- Seals gas between a keg coupler's foot and the flat top of the keg, yet must let go so that the foot slides off sideways.
- Datum: valve axis; z = 0 is the keg's face, flat outside its 35.7 mm bore.
- Foot: opening 45 mm across, with a groove 48.4 mm across and 2.5 mm high, centred at z = 2.5.
- A sliding probe passes through. Its 37 mm flange comes down to between z = 3.0 and 3.6 when connected, with about 100 N to spare for the seal.
- The probe's lower end is a 32 mm rim under a 25 mm neck. Disconnected, the rim's top stands at z = 3.7; trapped gas must escape past it.
- The seal is fitted over that rim, by hand.
- 3 bar of carbon dioxide, beer, cleaner, 0 to 60 °C. 10,000 a year.

One ring has to press down when connected and lift off when not, so I shape it as a lip seal and let the probe work it both ways. EPDM of about 70 Shore A suits the cleaner and stretches over the 32 mm rim.

Its outer rim, 48.8 × 2.8 mm, is slightly too big for the groove and snaps in tight. Below, a rounded bead at 41 mm reaches 0.5 mm past the keg's face, so it touches under its own spring and the gas then holds it.

Above, a ridge at 35 mm stands 4.7 mm high. The flange bends it down by 1.1 to 1.7 mm; I expect 0.3 to 2.3 mm to seal, to be tested.

The inner lip has a 28 mm bore and its underside at 1.4 mm. The probe's rim lifts it by 2.3 mm, which should raise the bead a few tenths off the keg. Four notches, out to 35 mm, let gas past the rim. Compression moulding suits the shape, parted clear of the sealing faces.

The part in CadQuery (millimetres):

```python
"""Keg seal. A lip seal, drawn free; z = 0 is the keg's face. Its rim is fast in the body's groove, and its own spring and the gas keep the bead on the keg.
Latched, the probe's flange bends the ridge down 1.3 with about 100 N; anything from 0.3 to 2.3 seals.
In the last 2 mm of the lift the bell's rim raises the lip, and the bead leaves the keg: the foot vents, and slides off and on without drag."""

import cadquery as cq

KEG_FACE = 10
RECESS_D = 45
SEAL_GROOVE_D = 48.4
SEAL_GROOVE_Z = 12.5
SEAL_GRIP, SEAL_RIM_T = 0.4, 2.8  # over the groove's diameter and width
BEAD_D, BEAD_Z, RIDGE_D, RIDGE_Z = 41, -0.9, 35, 4.8  # corners before rounding: the bead lies on the keg, the probe's flange bears on the ridge
SEAL_BORE, SEAL_LIP_Z, SEAL_LIP_T = 28, 1.4, 2  # the bell's rim lifts this lip
SEAL_NOTCHES, SEAL_NOTCH_W, SEAL_NOTCH_D = 4, 3, 35  # let the gas past the bell's rim: fitted and lifted, they still end 0.8 outside it


def outline(points):
    """A face through (x, y) corners; a third number rounds that corner."""
    corners = [p[:2] for p in points]
    sketch = cq.Sketch().polygon(corners + corners[:1])
    for x, y, radius in (p for p in points if len(p) == 3):
        sketch = sketch.reset().vertices(cq.selectors.NearestToPointSelector((x, y, 0))).fillet(radius)
    return sketch.reset()


def turned(points):
    """A solid of revolution about z through (r, z) corners."""
    return cq.Workplane("XZ").placeSketch(outline(points)).revolve(360, (0, 0, 0), (0, 1, 0))


r, low = (SEAL_GROOVE_D + SEAL_GRIP) / 2, SEAL_GROOVE_Z - KEG_FACE - SEAL_RIM_T / 2
high, lip_top = low + SEAL_RIM_T, SEAL_LIP_Z + SEAL_LIP_T
seal = turned([(SEAL_BORE / 2, SEAL_LIP_Z, 0.5), (BEAD_D / 2 - 2.5, SEAL_LIP_Z, 2), (BEAD_D / 2, BEAD_Z, 1), (RECESS_D / 2 - 0.1, low), (r, low, 0.5), (r, high, 0.5),
               (RIDGE_D / 2 + 2, high, 2), (RIDGE_D / 2, RIDGE_Z, 0.6), (RIDGE_D / 2 - 1.3, lip_top, 0.5), (SEAL_BORE / 2, lip_top, 0.5)])
notch = (
    cq.Workplane("XY")
    .box(SEAL_NOTCH_D / 2, SEAL_NOTCH_W, RIDGE_Z, centered=(False, True, False))
    .edges("|Z")
    .fillet(1)
)
for i in range(SEAL_NOTCHES):
    seal = seal.cut(notch.rotate((0, 0, 0), (0, 0, 1), i * 360 / SEAL_NOTCHES))

result = seal
```
